- Carries the screws, guides and motor of a belt-driven lift in a robot's base.
- Datum: x from the middle, y rearward from the drive axle.
- Posts below, M6: (±132.5, -87) and (±132.5, 132). Rubber buffers, M6 studs: (±132.5, -150).
- Lead screws at (±102.5, ±110), in 40 mm housings hung underneath by three M4 screws on a 15.5 mm radius, at 90, 210 and 330 degrees from x. Each housing is open at the top; the plate's underside keeps its 22 mm bearing in.
- Guide rods, 12 mm: (±92, -168) and (±126, 168). Each bush takes M4 screws 16 mm to either side in x, driven from above.
- Motor shaft at (0, -170), four M4 screws at x = ±20, y = -189 and -143; the motor must shift to tension the belt.
- Cables rise through the middle: keep 120 × 150 mm free around (0, 65).
- Tyres turn outside x = ±159; covers lie beyond y = ±230.
- Load: 200 N down at each screw. If the sensors fail, the drive stalls on its stops at 1,400 N.
- 2,000 a year.

Everything here is a hole in one plane, and their spacing decides whether four screws and four guides run freely together. A laser-cut plate holds that spacing in one setting without a tool, so I use 5052 aluminium and only tap the guide screws afterwards.

Each lead screw stands about 37 mm from a post. 200 N over that distance is 7.4 N m; a strip as wide as the 40 mm housing, less the post's 6.6 mm hole, has 33.4 × 5² / 6 = 139 mm³, which gives 53 MPa at 5 mm thickness. Five millimetres also gives the M4 threads seven turns. A stall on the stops loads the plate much harder, and I leave that to a test.

The outline is 302 × 392 mm and stays 8 mm inside the tyres. The middle opening is 144 × 170 mm, enough for cables and hands. The motor's holes are slots 13 mm long, so it slides 9 mm along y. The screw journals pass through 19 mm holes and the guide rods through 13 mm ones, so that only bearings and bushes locate them.

The model, in CadQuery:

```python
"""Lift plate. x and y as in the brief, z from the floor: the underside lies at 156."""

import math
import cadquery as cq

CLEAR = {3: 3.4, 4: 4.5, 5: 5.5, 6: 6.6, 8: 9, 10: 11}  # ISO 273, medium
SIDES = (1, -1)


def around(dx, dy, x=0, y=0):
    """The four corners dx and dy from a centre."""
    return [(x + i * dx, y + j * dy) for j in (-1, 1) for i in SIDES]


def both(points):
    """Points on the right, then their mirror images on the left."""
    return [(s * x, *rest) for s in SIDES for x, *rest in points]


ARM_X = 132.5
PIVOT_Y = -64
FORK_POST_Y = -23
NOSE_BUFFERS = both([(ARM_X, -150)])
BASE_POSTS, LIFT_LOW, LIFT_T = both([(ARM_X, PIVOT_Y + FORK_POST_Y)]) + both([(ARM_X, 132)]), 156, 5
LEAD_SCREWS = around(102.5, 110)
BEARING_D = 22
HOUSING_HOLES = [(15.5 * math.cos(math.radians(a)), 15.5 * math.sin(math.radians(a))) for a in (90, 210, 330)]
LIFT_MOTOR_Y, LIFT_MOTOR_HOLES = -170, around(20, 23, 0, 4)  # all four clear the pulley and the belt
PULLEYS = [*LEAD_SCREWS, (0, LIFT_MOTOR_Y)]
GUIDES = both([(92, -168)]) + both([(126, 168)])
GUIDE_D = 12
GUIDE_HOLE_X = 16


def slab(xs, ys, r):
    """A plate-thick block from xs[0] to xs[1] and ys[0] to ys[1], with corners r."""
    return (
        cq.Workplane(under)
        .center(sum(xs) / 2, sum(ys) / 2)
        .rect(xs[1] - xs[0], ys[1] - ys[0])
        .extrude(LIFT_T)
        .edges("|Z")
        .fillet(r)
    )


def shifted(points, x=0, y=0):
    return [(u + x, v + y) for u, v in points]


HOUSING_SCREWS = [p for centre in LEAD_SCREWS for p in shifted(HOUSING_HOLES, *centre)]
GUIDE_SCREWS = [(x + s * GUIDE_HOLE_X, y) for x, y in GUIDES for s in SIDES]

under = cq.Plane(origin=(0, 0, LIFT_LOW))
plate = slab((-151, 151), (-202, 190), 12).cut(slab((-72, 72), (-20, 150), 15))
for d, points in (
    (CLEAR[6], BASE_POSTS + NOSE_BUFFERS),
    (BEARING_D - 3, PULLEYS),
    (CLEAR[4], HOUSING_SCREWS),
    (GUIDE_D + 1, GUIDES),
    (4, GUIDE_SCREWS),
):
    plate = plate.cut(cq.Workplane(under).pushPoints(points).circle(d / 2).extrude(LIFT_T))

# the motor slides to tension the belt
slots = (
    cq.Workplane(under)
    .pushPoints(shifted(LIFT_MOTOR_HOLES, y=LIFT_MOTOR_Y))
    .slot2D(13, 5, 90)
    .extrude(LIFT_T)
)

result = plate.cut(slots)
```
